Three small holders sit on top of a spraying drone's tank, so 9,000 are needed a year. One keeps down the front edge of a 2 mm battery plate that slides in by hand; the other two each hold a flat strap, 25 mm wide and up to 2 mm thick. Each has two M4 inserts in a flat face, 40 mm apart. The plate's edge has two open notches, 11 mm wide and also 40 mm apart, which stop it when it is home. If the drone tips over, half of the 6 kg pack, 30 N, pulls on the holder. Mud and hose water get in.

One shape does both jobs: a bridge on two round feet. The feet are 10 mm across, so they enter the plate's 11 mm notches and stop it. They are 2.3 mm high, which leaves 0.3 mm over the plate for mud and easy sliding. Between them is a 30 mm gap for the strap.

The bridge is 52 x 12 mm and 3 mm thick. With 30 N at its middle, 30 x 40 / 4 = 300 N mm gives about 17 MPa, which PA6-GF30 bears easily even when moist.

Its lower edges are bevelled by 1 mm of height, so the plate finds its way under without being aimed. The mould parts at the bridge's widest line, so it needs no slides. The 5 mm holes give M4 screws 0.5 mm either way for inserts that are slightly out of place.

CAD program (FreeCAD, mm):

```python
"""Keeper. A bridge on two feet: the plate's front edge slides under it, or a battery strap."""

import math
import FreeCAD as App
import Part
from FreeCAD import Vector

LEAST_DRAFT = 0.6
PLATE_T = 2.0
KEEPER_PITCH = 40.0
KEEPER_W = 12.0
KEEPER_FOOT = PLATE_T + 0.3
KEEPER_T = 3.0
KEEPER_FOOT_D = 10.0
KEEPER_HOLE = 5.0
KEEPER_LEAD = 1.0
Z = Vector(0, 0, 1)
SIDES = (1, -1)


def lean(depth, angle=LEAST_DRAFT):
    return abs(depth) * math.tan(math.radians(angle))


def peg(at, way, d, length, draft=0.0):
    """A round from a point along a direction; it narrows by the draft, or widens by a negative one."""
    if draft:
        return Part.makeCone(d / 2, d / 2 - lean(length, draft), length, Vector(*at), way)
    return Part.makeCylinder(d / 2, length, Vector(*at), way)


def outline(z, inset=0.0):
    """The keeper's rounded rectangle at a height, drawn in by the inset."""
    radius = 4
    x = (KEEPER_PITCH + KEEPER_W) / 2 - radius
    y = KEEPER_W / 2 - radius
    corners = [(x, y, 0), (-x, y, 90), (-x, -y, 180), (x, -y, 270)]
    arcs = [Part.makeCircle(radius - inset, Vector(cx, cy, z), Z, a, a + 90) for cx, cy, a in corners]
    edges = []
    for i, arc in enumerate(arcs):
        following = arcs[(i + 1) % 4]
        edges += [arc, Part.makeLine(arc.Vertexes[-1].Point, following.Vertexes[0].Point)]
    return Part.Wire(edges)


top = KEEPER_FOOT + KEEPER_T
waist = KEEPER_FOOT + KEEPER_LEAD
bridge = Part.makeLoft([
    outline(KEEPER_FOOT, lean(KEEPER_LEAD, 40)),
    outline(waist),
    outline(top, lean(KEEPER_T - KEEPER_LEAD, 3)),
], True, True)
feet = [peg((s * KEEPER_PITCH / 2, 0, KEEPER_FOOT), -Z, KEEPER_FOOT_D, KEEPER_FOOT, LEAST_DRAFT) for s in SIDES]
holes = [peg((s * KEEPER_PITCH / 2, 0, top + 1), -Z, KEEPER_HOLE, top + 2) for s in SIDES]
keeper = bridge.multiFuse(feet).removeSplitter().cut(holes)

result = keeper
Part.show(result)
```
